- Closes one end of a pivot pin on a patient lift's boom, and keeps the pin from wandering out.
- The pin is 16 mm in diameter and 50.2 long, with an M6 thread in each end. It passes through a fork that measures 50.0 over its cheeks, in 16 mm holes.
- The cheeks' ends are round, 50 mm in diameter about the pin.
- The fork must stay free: the cap may not squeeze the cheeks together.
- Hardly any load, only the pin's tendency to creep sideways as the boom moves.
- In plain view at head height, near patients; nothing may catch hair or cloth. Wiped down daily.
- Four to a lift, 9,600 a year.

The pin stands 0.1 mm proud of each cheek, so a flat-backed cap tightens on the pin's end and leaves the fork free. It only has to be wider than the 16 mm hole. At 26 mm it overlaps the hole by 5 mm all round and stays well inside the round cheek.

Because it sits at head height, I use a countersunk M6 screw. Its head is 3.7 mm high, which sets the cap's thickness of 3.8. The 13.5 mm countersink takes the head in flush. From a rim 1.2 mm thick the face slopes in to 21 mm, so only a low edge is left to catch on.

The cap is turned from 6061 bar. It is a few cuts on an automatic lathe and needs no tooling of its own. Tumbling takes off the burrs, and powder coat matches the frame.

The part in FreeCAD (millimetres):

```python
"""Pivot cap."""

import FreeCAD as App
import Part
from FreeCAD import Vector

CLEAR = {3: 3.4, 4: 4.5, 5: 5.5, 6: 6.6, 8: 9}


def half_section(steps):
    """The sketch of a turned piece from its (diameter, z)."""
    points = [Vector(d / 2, 0, z) for d, z in steps]
    return Part.Face(Part.makePolygon(points + points[:1]))


def hole(shape, at, way, d, depth, sink=0):
    """Cuts a hole, with a 90 degree countersink of that diameter."""
    start = at - way * 0.5
    shape = shape.cut(Part.makeCylinder(d / 2, depth + 0.5, start, way))
    if sink:
        shape = shape.cut(Part.makeCone((sink + 1) / 2, d / 2, (sink + 1 - d) / 2, start, way))
    return shape


Z = Vector(0, 0, 1)
PIVOT_CAP_T = 3.8
PIVOT_CAP = [(0, 0), (26, 0), (26, 1.2), (21, PIVOT_CAP_T), (0, PIVOT_CAP_T)]

cap = half_section(PIVOT_CAP).revolve(Vector(0, 0, 0), Z, 360)
cap = hole(cap, Vector(0, 0, PIVOT_CAP_T), -Z, CLEAR[6], PIVOT_CAP_T + 1, 13.5)

result = cap.removeSplitter()
Part.show(result)
```
